- Cover in front of the water tank of a chiller, flush with the cabinet's end. The user reads the level, fills and drains the tank here.
- Datum: cabinet's centre line and the sill's ledge, seen from outside.
- Room: x −117.5 (next panel) to 240 (post), z 0 to 647 (rail). The rail's brim lies 15 behind the skin.
- M5 standoffs ending 1 mm behind the skin: (−103, 630), (226, 630), (−84, 16), (211, 16).
- Clear level tube, 12 mm thick, upright at x 198, its axis 12 behind the skin. Level marks at z 355.5 and 420.5 must be seen.
- Fill pipe, 33.7 mm, passes through at (68, 468). A rubber grommet with a 42 mm groove steadies it against the funnel outside.
- Drain valve's stem passes through at (77, 42); its packing nut is 19.6 across corners.
- Splashes when filling. 600 a year.

Three things must come through this cover or be seen behind it: the level tube, the fill pipe and the drain valve. It is 1 mm DC01 sheet, laser-cut with all its openings, folded and powder-coated against splashes.

The tray measures 355.5 × 645 mm, which leaves a 1 mm gap all round. Its rims are 13 mm deep and so stay 2 mm in front of the rail's brim. Four M5 screws draw the face onto the standoffs.

- **Level slot.** It is 15 mm wide, so the whole 12 mm tube shows with 1.5 mm to spare at each side. At 250 mm long it reaches 92 mm past both marks, so a level outside the permitted range can still be read.
- **Fill hole.** Its 42 mm fits the grommet's groove. The panel then takes part of any push on the funnel.
- **Valve hole.** 36 mm leaves 8 mm round the corners of the packing nut.

The model, in FreeCAD:

```python
"""Tank panel. The origin lies in the middle of its face, with y up and z outward; the heights below count from the floor, 105 under the sill's ledge."""

import math

import FreeCAD as App
import Part
from FreeCAD import Vector

EY, EZ = Vector(0, 1, 0), Vector(0, 0, 1)
CLEAR = {3: 3.4, 4: 4.5, 5: 5.5, 6: 6.6, 8: 9}
PANEL_T = 1
OPEN_X = 240
SILL_Z = 105
RAIL_Z = 752
SILL_SCREW_Z = 121
SEAM = 1
END_RIM = 13
LOWER_Z = (SILL_Z + SEAM, RAIL_Z - SEAM)
SPLIT_X = -117  # seam between the port panel and the tank panel
LOWER_SCREW_Z = 735
RAIL_STANDOFF_X, SILL_STANDOFF_X = (-103, 226), (-84, 211)
FILL_X = 68
FILL_Z = 573
FILL_HOLE = 42
LEVEL_X = 198
LEVEL_Z = (378, 608)
LEVEL_SLOT = (250, 15)
GATE_X = 77
GATE_Z = 147
GATE_HOLE = 36


def line(a, b):
    return Part.LineSegment(a, b).toShape()


def arc(a, b, c):
    return Part.Arc(a, b, c).toShape()


def channel(width, depth, length, t):
    """A U whose back lies at 0 and whose legs hang down, centred along y; bends have an inside radius of t."""
    w = width / 2
    x, z = w - 2 * t, -2 * t  # centre of the right bend
    s = math.sqrt(0.5)

    def p(px, pz):
        return Vector(px, -length / 2, pz)

    section = Part.Wire([
        line(p(w, -depth), p(w, z)),
        arc(p(w, z), p(x + 2 * t * s, z + 2 * t * s), p(x, 0)),
        line(p(x, 0), p(-x, 0)),
        arc(p(-x, 0), p(-x - 2 * t * s, z + 2 * t * s), p(-w, z)),
        line(p(-w, z), p(-w, -depth)),
        line(p(-w, -depth), p(-w + t, -depth)),
        line(p(-w + t, -depth), p(-w + t, z)),
        arc(p(-w + t, z), p(-x - t * s, z + t * s), p(-x, -t)),
        line(p(-x, -t), p(x, -t)),
        arc(p(x, -t), p(x + t * s, z + t * s), p(w - t, z)),
        line(p(w - t, z), p(w - t, -depth)),
        line(p(w - t, -depth), p(w, -depth)),
    ])
    return Part.Face(section).extrude(EY * length)


def tray(width, height, depth, t):
    """A sheet with its face at z = 0 and four rims folded toward -z."""
    sides = channel(width, depth, height - 4 * t, t)
    ends = channel(height, depth, width - 4 * t, t).rotated(Vector(0, 0, 0), EZ, 90)
    return sides.fuse(ends).removeSplitter()


centre = Vector((OPEN_X + SPLIT_X - SEAM / 2) / 2, 0, sum(LOWER_Z) / 2)


def on_panel(x, z):
    """A point just behind the sheet, at x and z of the whole machine."""
    return Vector(x - centre.x, z - centre.z, -2 * PANEL_T)


def hole(x, z, diameter):
    return Part.makeCylinder(diameter / 2, 3 * PANEL_T, on_panel(x, z))


def upright_slot(x, z, length, width):
    c = on_panel(x, z)
    r = width / 2
    h = length / 2 - r
    outline = Part.Wire([
        line(c + Vector(r, -h, 0), c + Vector(r, h, 0)),
        arc(c + Vector(r, h, 0), c + Vector(0, h + r, 0), c + Vector(-r, h, 0)),
        line(c + Vector(-r, h, 0), c + Vector(-r, -h, 0)),
        arc(c + Vector(-r, -h, 0), c + Vector(0, -h - r, 0), c + Vector(r, -h, 0)),
    ])
    return Part.Face(outline).extrude(EZ * (3 * PANEL_T))


panel = tray(OPEN_X - SPLIT_X - 1.5 * SEAM, LOWER_Z[1] - LOWER_Z[0], END_RIM, PANEL_T)
holes = [hole(x, LOWER_SCREW_Z, CLEAR[5]) for x in RAIL_STANDOFF_X]
holes += [hole(x, SILL_SCREW_Z, CLEAR[5]) for x in SILL_STANDOFF_X]
holes.append(upright_slot(LEVEL_X, sum(LEVEL_Z) / 2, *LEVEL_SLOT))
holes.append(hole(FILL_X, FILL_Z, FILL_HOLE))
holes.append(hole(GATE_X, GATE_Z, GATE_HOLE))

result = panel.cut(holes)
Part.show(result)
```
